We need an upper anchor for the spring that helps close a dinosaur's lower jaw.

Datum is the axis of the spring's upper eye, which runs crosswise. Above it passes the skull's 30 mm square steel tube, with a 3 mm wall and outer corners rounded to a 6 mm radius. Its underside is 37 mm over the datum and falls 7.4° toward the snout. The eye is 3 mm thick and turns on a sleeve 4 mm long, held by an M8 bolt. There is a 4 mm nut beside the sleeve as a spacer, and the middle of the eye must lie 6 mm to the left of the tube's left face.

The spring pulls 40 N straight down with the mouth shut, and 116 N, leaning 8° back, with it open. That happens up to 30 times a minute. The head is damp inside. Yearly need: 20.

A small plate in line with the pull is all this needs. I cut it by laser from 6 mm S355 and weld it under the tube, flush with the tube's left face. Spacer nut, play and half the eye then add up to the 6 mm asked for.

The bottom is a 12 mm radius round an 8.3 mm hole. From there the plate widens to 32 mm at the top, which gives the weld length against the backward lean. The top edge is cut to the tube's 7.4° slope, so it needs no grinding. But all 6 mm of its thickness lie under the tube's rounded corner: it touches only along its right edge, and the gap grows to 6 mm at the left face. It therefore needs a fillet weld along the right side and the groove on the left filled, both over the whole length, which makes the joint at least as thick as the plate. With the right weld alone, the spring's sideways lever would pull at the weld's root each time the jaw opens. The lug is painted with the skull's frame after the last weld, against the damp.

The spring pulls 9 mm to the side of the plate's middle: 116 N x 9 mm is about 1 N m. Across the hole 15.7 mm of steel remain, and the bending stress there is 11 MPa. Fatigue is no concern at that level, even at 30 strokes a minute.

The model, in CadQuery:

```python
"""Jaw spring lug. The origin is on the eye's axis, in the plate's left face; x runs toward the snout, y up and z to the right."""

import math
import cadquery as cq

LIGHT = 6
PIN_PLAY = 0.3
SKULL_TUBE = (30, 30, 3)
SKULL_SPINE = ((70, 1830), (1380, 1660))
JAW_TIE = (330, 1530)
JAW_SPRING_AT = 440
JAW_SPRING_LENGTH = 185


def sin(degrees):
    return math.sin(math.radians(degrees))


def cos(degrees):
    return math.cos(math.radians(degrees))


JAW_SPRING_ENDS = [(JAW_SPRING_AT, JAW_TIE[1] + 15 + rise) for rise in (JAW_SPRING_LENGTH, 0)]


def skull_spine(station):
    (s0, z0), (s1, z1) = SKULL_SPINE
    return z0 + (z1 - z0) * (station - s0) / (s1 - s0)


def rounded_outline(corners):
    """An outline round corners (x, y, radius), listed anticlockwise; a negative radius is an inside corner."""
    lines = []
    for (x0, y0, r0), (x1, y1, r1) in zip(corners, [*corners[1:], corners[0]]):
        out = math.degrees(math.atan2(y1 - y0, x1 - x0) - math.acos((r0 - r1) / math.hypot(x1 - x0, y1 - y0)))
        lines.append(((x0 + r0 * cos(out), y0 + r0 * sin(out)), (x1 + r1 * cos(out), y1 + r1 * sin(out))))
    outline = cq.Workplane("XY").moveTo(*lines[0][0])
    for (_, end), (next_start, _) in zip(lines, [*lines[1:], lines[0]]):
        outline = outline.lineTo(*end).tangentArcPoint(next_start, relative=False)
    return outline.close()


def plate(thickness, corners, holes=()):
    """A laser-cut plate with holes (x, y, diameter)."""
    blank = rounded_outline(corners).extrude(thickness)
    for x, y, d in holes:
        blank = blank.faces(">Z").workplane(origin=(0, 0, 0)).moveTo(x, y).hole(d)
    return blank


def pin_hole(point, size):
    return *point, size + PIN_PLAY


def top(ahead):
    return ahead, skull_spine(JAW_SPRING_AT + ahead) - JAW_SPRING_ENDS[0][1] - SKULL_TUBE[1] / 2 - 2.2, 2


result = plate(LIGHT, [(0, 0, 12), top(14), top(-14)], [pin_hole((0, 0), 8)])
```
